Inside a machine's control box, the roof of a card cage stops short of the case's front wall and must be tied to it against 50 Hz shaking and a 15 N push towards the wall. Taking the wall's inner face as y = 0 and the roof's upper face as z = 0, the wall has two M3 threads at x ±77 mm, z 8, and the roof, which begins at y 17.4, has two M3 nuts at x −74.72 and 16.72, y 28.4. Screw heads must be reachable from inside and above, nothing may rise over z 16, the joint must conduct to earth, and 400 are needed a year.

Two faces at right angles, each with two screws, ask for a plain angle. It is laser cut from 1.5 mm DC01, bent once and zinc plated, so it conducts at both joints.

The level leg is 38 mm wide. It bridges the 17.4 mm gap, lies on 20.6 mm of roof and leaves 9.6 mm from the nuts' axes to its edge. The upright leg is 14 mm high, which keeps it under the 16 mm limit and gives a 6.2 mm washer a flat seat above the bend. At 190 mm long, it runs 18 mm past the wall screws.

Strength is no issue: 15 N at a lever of 7.25 mm gives about 2 MPa across the upright leg. All four holes are 4 mm for M3 screws, so the angle can shift 0.5 mm each way and take up the errors of wall and roof before it is tightened.

The part in CadQuery (millimetres):

```python
"""Cage rail. Angle between the front wall and the upper carrier"""

import cadquery as cq

DEPTH = 250
T = 1.5
WALL_SCREW_X, WALL_SCREW_PITCH, WALL_SCREW_Z = 39, 154, 122
M3_ROOMY = 4
STANDOFF_H = 6
CARD_L = 220
CARD_W = 100
SLOT_PITCH, EDGE_GAP, CARD_PLAY = 30.48, 0.8, 0.6
SLOTS = ["Output", "Output", "Input", "Input", "Analogue", "Processor", "Supply"]
PLUG_FLOOR = 1
SOCKET_H = 11.5
END_PLAY = 0.8  # the panel stops the card so far before its plug bottoms; the contacts bear 1.7
CARD_GAP = SOCKET_H + PLUG_FLOOR + END_PLAY  # card's edge to backplane
GUIDE_FLOOR = 2.2
POST_L = CARD_W + CARD_PLAY + 2 * GUIDE_FLOOR
CAGE_H = POST_L + 2 * T
CAGE_X = 10
CAGE_Y = DEPTH / 2 - EDGE_GAP - CARD_L / 2
FRONT = -CARD_L / 2 - CARD_GAP
TAB_X = [(i - len(SLOTS) / 2) * SLOT_PITCH for i in range(len(SLOTS) + 1)]
RAIL_L, RAIL_W, RAIL_H, RAIL_Y = 190, 38, 14, T - DEPTH / 2
RAIL_NUTS = [(x, FRONT + 14) for x in (TAB_X[2], TAB_X[-3])]
WALL_SCREWS = [(WALL_SCREW_X + s * WALL_SCREW_PITCH / 2, WALL_SCREW_Z) for s in (-1, 1)]
RAIL_SCREWS = [(CAGE_X + x, CAGE_Y + y) for x, y in RAIL_NUTS]


rail = (
    cq.Workplane("YZ")
    .polyline([(0, RAIL_H), (0, 0), (RAIL_W, 0), (RAIL_W, T), (T, T), (T, RAIL_H)])
    .close()
    .extrude(RAIL_L / 2, both=True)
    .edges(cq.selectors.NearestToPointSelector((0, T, T)))
    .fillet(T)
    .edges(cq.selectors.NearestToPointSelector((0, 0, 0)))
    .fillet(2 * T)
)
rail = (
    rail.copyWorkplane(cq.Workplane("XZ"))
    .pushPoints([(x - WALL_SCREW_X, z - STANDOFF_H - CAGE_H) for x, z in WALL_SCREWS])
    .hole(M3_ROOMY, T)
)
rail = (
    rail.copyWorkplane(cq.Workplane("XY", origin=(0, 0, T)))
    .pushPoints([(x - WALL_SCREW_X, y - RAIL_Y) for x, y in RAIL_SCREWS])
    .hole(M3_ROOMY, T)
)

result = rail
```
